Five camera modules on their own metal frame hang under a drone's camera cover, and need a shell against rain, dust and stray light. The datum is the middle of the cover's top. The cover is 210 mm square with 45 mm corners; its underside is 7 mm down, with a 206 mm lip, 2 mm deep, below that and M3 screws 99 mm out on both axes, where the lip has gaps 9 mm wide. Five window holders, each with an 80 mm skirt and an 87 mm rim, must be held: one faces down, 110 mm below the datum. The others look out and down at 45 degrees on the diagonals, centred 110 mm from the axis and 81 down. Behind each, a 54 mm lens begins 14 mm in. A fan in the cover blows air down that must get out. Each window weighs 17 g, and landings bring 12 g. One for each of 60 aircraft a year.

The modules have their own frame, so the shell carries only the windows and their holders, a few newtons each at 12 g. It can be thin. Five openings in different directions would need a mould with many slides, too much for 60 a year, so it is printed in PA12 powder, filled and painted.

The wall is 1.6 mm, and 3.2 at the faces that hold the windows. The plan follows the cover, 210 mm square with 45 mm corners, and the lip centres the two with 0.4 mm a side. The four corners are cut back at 45 degrees behind the window rims, which keeps the box small.

At each window a 90 mm barrel grows out of the shell, square to the view. Its 80.4 mm opening takes the holder's skirt with 0.2 mm a side for adhesive, and its end face carries the rim.

Four bosses at 99 mm, tied to the wall, hold M3 inserts for the cover's screws. Sixteen slots, 3 x 22 mm, in the floor let out the fan's air, but not all the water. The barrels reach lower than the floor, and without drains they would hold a pool behind their end faces, 3.4 mm deep round the downward window and up to 6.6 mm at the slanted ones, where it can fog the glass. So each barrel has a drain through its wall, close behind the end face: a 3 mm hole at the lowest point of the four slanted ones, and two slots, 10 mm long and 1.8 high, just under the floor in the downward one. The lower edge is rounded by 14 mm.

CAD program (CadQuery, mm):

```python
"""Camera housing."""

import cadquery as cq

INSERT_L = {2.5: 4, 3: 5, 4: 6}  # heat-set inserts
SINTER_GLUE = 0.2
WALL = 1.6
AIR_SLOT = 3
AIR_PITCH = 5.5
CAMERA_W = 210
CAMERA_ROUND = 45
CAMERA_H = 103
CAMERA_EDGE = 14
CAMERA_SEAM = 7
PORT_R, PORT_DROP, PORT_TILT, NADIR_DROP, BARREL_D, BARREL_L = 110, 81, 45, 110, 90, 50
HOOD_RIM = 2
HOOD_SKIRT_D = 80
HOOD_L = 11
TOP_R = 99
CAMERA_VENT_R = 70
CAMERA_VENT_L = 22
DRAIN_D, DRAIN_L = 3, 10  # the barrels reach lower than the floor
DIAGONAL = cq.Location((0, 0, 0), (0, 0, 1), 45)
QUARTERS = [cq.Location((0, 0, 0), (0, 0, 1), 90 * k) for k in range(4)]
OBLIQUES = [DIAGONAL * turn * cq.Location((PORT_R, 0, -PORT_DROP), (0, 1, 0), 180 - PORT_TILT) for turn in QUARTERS]  # z looks out
PORTS = OBLIQUES + [DIAGONAL * cq.Location((0, 0, -NADIR_DROP), (0, 1, 0), 180)]


def rod(d, low, high):
    return cq.Workplane("XY", origin=(0, 0, low)).circle(d / 2).extrude(high - low)


def block(length, width, low, high, x=0, y=0):
    return cq.Workplane("XY", origin=(x, y, low)).rect(length, width).extrude(high - low)


def slab(length, width, rounding, low, high):
    return block(length, width, low, high).edges("|Z").fillet(rounding)


def insert_hole(d, top=0, lead=0.1):
    return rod(d + 1, top - INSERT_L[d] - 1.5, top + lead)


def air_slots(count, length, low, high):
    return (
        cq.Workplane("XY", origin=(0, 0, low))
        .rarray(AIR_PITCH, 1, count, 1)
        .slot2D(length, AIR_SLOT, 90)
        .extrude(high - low)
    )


def add_at(body, tool, places):
    for place in places:
        body = body.union(tool.val().moved(place))
    return body


def cut_at(body, tool, places):
    for place in places:
        body = body.cut(tool.val().moved(place))
    return body


def camera_body(wall):
    width = CAMERA_W - 2 * wall
    body = slab(width, width, CAMERA_ROUND - wall, wall - CAMERA_H, -CAMERA_SEAM)
    body = body.faces("<Z").edges().fillet(CAMERA_EDGE - wall)
    body = cut_at(body, block(2 * CAMERA_W, 2 * CAMERA_W, -HOOD_RIM - 3 - wall, CAMERA_H), OBLIQUES)
    return add_at(body, rod(BARREL_D - 2 * wall, -BARREL_L, -HOOD_RIM - 2 * wall), PORTS)


outlet = air_slots(4, CAMERA_VENT_L, -CAMERA_H - 1, 2 * WALL - CAMERA_H)
housing = camera_body(0).cut(camera_body(WALL))
housing = cut_at(housing, rod(HOOD_SKIRT_D + 2 * SINTER_GLUE, -HOOD_L, 0), PORTS)

tops = [turn * cq.Location((TOP_R, 0, -CAMERA_SEAM)) for turn in QUARTERS]
housing = add_at(housing, rod(8, -10, 0).union(block(5, 8, -10, 0, x=2.5)), tops)
housing = cut_at(housing, insert_hole(3), tops)

vents = [turn * cq.Location((CAMERA_VENT_R, 0, 0)) for turn in QUARTERS]
housing = cut_at(housing, outlet, vents)

# drains, let 0.2 into the end faces
drain = (
    cq.Workplane("YZ", origin=(BARREL_D / 2 - 2 * WALL, 0, 0.2 - HOOD_RIM - 2 * WALL - DRAIN_D / 2))
    .circle(DRAIN_D / 2)
    .extrude(2 * WALL + 1)
)
housing = cut_at(housing, drain, OBLIQUES)
housing = housing.cut(block(DRAIN_L, BARREL_D + 2, HOOD_RIM + 2 * WALL - NADIR_DROP, -CAMERA_H))  # both drains of the downward barrel

result = housing
```
